This part ends a drone's outer arm at its folding joint. Datum: centre of the joint's face, x outward along the arm, y toward the pivot, z up.

- Arm: 40 mm tube, 38 mm inside, starting at x = 3.
- Inner half: flat face at x = 0, 50.4 mm across. A slot in it is free for this part: x −26.5 to 0, y above 10.6, z ±20.4, more than 20.1 mm from the x axis. Where its floor at y = 10.6 meets the face, the edge is chamfered 2 mm.
- Pivot: upright pin at (−24, 33), in two 8 mm bushes with 1 mm flanges, between ears 60 mm apart.
- Fold: 130°, ending against a fixed edge at y = 30.5, x −36 to −32.5.
- A locking collar pulls this part toward −x. It starts at x = −15 and is 60 mm outside. Its bore is 50.8 mm, then 45.8 mm from x = 5 to 35. It must slide 16 mm outward.
- Load: 147 N upward at x = 295 when open; 50 N there, any direction, when folded.
- Wet, 0 to 40 °C. 8,000 a year.

Sleeve, flange, link and knuckle in one piece at this volume call for a moulding. PA6-GF30 is strong enough even when moist.

The sleeve is 45.4 mm outside, so the collar slides over it. It is bored to 40.1 mm, which leaves a thin, even film of adhesive over 58 mm of tube, and an M3 cross bolt backs the bond. The collar pulls on a 50.4 mm flange whose back slopes 10° and centres it. With 43 N·m the edge load is about 24 N/mm on a 2 mm shoulder, or 12 MPa.

The link is the hard part, since it runs under the collar yet takes every push on the folded arm. I make it a trough 40 mm high and 14 deep, 4.7 mm thick, with 2 mm radii into the flange. A web and two 4.5 mm gussets tie it to the knuckle, and a slide cores the room between them. The knuckle is reamed for the bushes, and a heel on it meets the stop.

CAD program (CadQuery, mm):

```python
"""Outer hinge."""

import math
import cadquery as cq

CLEAR = {3: 3.4, 4: 4.5, 5: 5.5}  # clearance holes, ISO 273 medium
DRAFT = 0.6
LEAD_IN = 0.5
HINGE_R = 355  # where an arm parts
OUTER_FROM = 358
FOLD = 130
PIVOT_X, PIVOT_Y = -24, 33
SLEEVE_BORE = 40.1
STOP_BORE = 35
OUTER_SLEEVE = 61
OUTER_SLEEVE_D = 45.4
HINGE_BOLT_X = (-62, 54.5)  # the outer one also stops the open collar
BOLT_PAD_D = 8
BOLT_FLAT_Z = 21.9
NOSE_D = 50.4
FLANGE_T, FLANGE_CONE = 5, 10  # its back centres the collar
LINK_H = 20
LINK_T = 4.7
LINK_END = -22.5
WEB_T = 4.5
LINK_Y, LINK_ROOT = 11, 2  # it is a deep trough with flat rims, for it takes every push against the fold's stop
GUSSET_T = 4.5
KNUCKLE_D, KNUCKLE_H, HEEL_R, HEEL_T = 16, 29, 13, 5  # the heel meets the fixed edge when the arm is folded
BUSH_D = 8


def tan(angle):
    return math.tan(math.radians(angle))


def link_room(length):
    """The link lies between these three faces, which close in toward the pivot by the draft."""
    end = LINK_H - length * tan(DRAFT)
    above_rims = (
        cq.Workplane("XY", origin=(0, 0, -NOSE_D / 2))
        .polyline([(-length, LINK_Y + length * tan(DRAFT)), (0, LINK_Y), (0, PIVOT_Y), (-length, PIVOT_Y)])
        .close()
        .extrude(NOSE_D)
    )
    return (
        cq.Workplane("XZ")
        .polyline([(-length, -end), (0, -LINK_H), (0, LINK_H), (-length, end)])
        .close()
        .extrude(-PIVOT_Y)
        .intersect(above_rims)
    )


def gusset_gap(length):
    """The room behind the web, between its gussets."""
    half, flare = LINK_H - GUSSET_T, length * tan(DRAFT)
    return (
        cq.Workplane("XZ", origin=(LINK_END, 0, 0))
        .polyline([(-length, -half - flare), (0, -half), (0, half), (-length, half + flare)])
        .close()
        .extrude(-(PIVOT_Y - BUSH_D / 2))
    )


def knuckle_outline(z=0, inset=0):
    """The knuckle and its heel, drawn in by the inset, with sharp corners between them."""
    radius, half, end = KNUCKLE_D / 2 - inset, HEEL_T / 2 - inset, HEEL_R - inset
    root = math.sqrt(radius**2 - half**2)
    return (
        cq.Workplane("XY", origin=(PIVOT_X, PIVOT_Y, z))
        .transformed(rotate=(0, 0, 180 - FOLD))
        .moveTo(end, -half)
        .lineTo(end, half)
        .lineTo(root, half)
        .threePointArc((-radius, 0), (root, -half))
        .close()
    )


def flange_back(radius):
    return FLANGE_T + (NOSE_D / 2 - radius) * tan(FLANGE_CONE)


drilled = True

seat, sleeve, hollow = OUTER_FROM - HINGE_R, OUTER_SLEEVE_D / 2, NOSE_D / 2 - LINK_T

# the web between link and knuckle, and its gussets
hinge = (
    cq.Workplane("XY")
    .polyline([
        (LINK_END, LINK_Y - 1),
        (LINK_END + WEB_T, LINK_Y - 1),
        (LINK_END + WEB_T, PIVOT_Y),
        (PIVOT_X - KNUCKLE_D / 2 + 0.5, PIVOT_Y),
    ])
    .close()
    .extrude(LINK_H, taper=DRAFT)
    .mirror("XY", union=True)
    .cut(gusset_gap(KNUCKLE_D))
)

# the link
link = cq.Workplane("YZ").circle(NOSE_D / 2).extrude(LINK_END + WEB_T / 2)
trough = cq.Workplane(
    obj=cq.Solid.makeCone(
        hollow, hollow + NOSE_D * tan(DRAFT), NOSE_D, pnt=cq.Vector(0, 0, 0), dir=cq.Vector(-1, 0, 0)
    )
)
hinge = hinge.union(link).cut(trough).intersect(link_room(NOSE_D))

# the knuckle and its heel
lower_knuckle = cq.Solid.makeLoft([
    knuckle_outline().val(),
    knuckle_outline(-KNUCKLE_H, KNUCKLE_H * tan(DRAFT)).val(),
])
knuckle = knuckle_outline().extrude(KNUCKLE_H, taper=DRAFT).union(cq.Workplane(obj=lower_knuckle))
knuckle_low = PIVOT_Y - KNUCKLE_D / 2
hinge = (
    hinge.union(knuckle)
    .edges(
        cq.selectors.BoxSelector(
            (LINK_END - 0.5, knuckle_low, -KNUCKLE_H / 2),
            (LINK_END + 0.5, knuckle_low + 1, KNUCKLE_H / 2),
        )
    )
    .fillet(LINK_ROOT)
)

# flange and sleeve
collar = (
    cq.Workplane("XY")
    .polyline([
        (0, STOP_BORE / 2 + LEAD_IN),
        (0, NOSE_D / 2),
        (FLANGE_T, NOSE_D / 2),
        (flange_back(sleeve + 0.3), sleeve + 0.3),
        (flange_back(sleeve) + 0.3, sleeve),
        (OUTER_SLEEVE - 1, sleeve),
        (OUTER_SLEEVE, sleeve - 0.8),
        (OUTER_SLEEVE, SLEEVE_BORE / 2 + 0.8),
        (OUTER_SLEEVE - 0.8, SLEEVE_BORE / 2),
        (seat, SLEEVE_BORE / 2),
        (seat, STOP_BORE / 2),
        (LEAD_IN, STOP_BORE / 2),
    ])
    .close()
    .revolve(360, (0, 0, 0), (1, 0, 0))
)
hinge = hinge.union(collar).edges("|Z").edges(">X").fillet(LINK_ROOT)

bolt_flat = cq.Workplane("XY", origin=(HINGE_BOLT_X[1], 0, BOLT_FLAT_Z)).box(
    BOLT_PAD_D, OUTER_SLEEVE_D, BOLT_PAD_D, centered=(True, True, False)
)
hinge = hinge.cut(bolt_flat).cut(bolt_flat.mirror("XY"))

if drilled:
    drills = (
        cq.Workplane("XY", origin=(0, 0, -1.5 * KNUCKLE_H))
        .moveTo(PIVOT_X, PIVOT_Y)
        .circle(BUSH_D / 2)
        .moveTo(HINGE_BOLT_X[1], 0)
        .circle(CLEAR[3] / 2)
        .extrude(3 * KNUCKLE_H)
    )
    hinge = hinge.cut(drills)

result = hinge
```
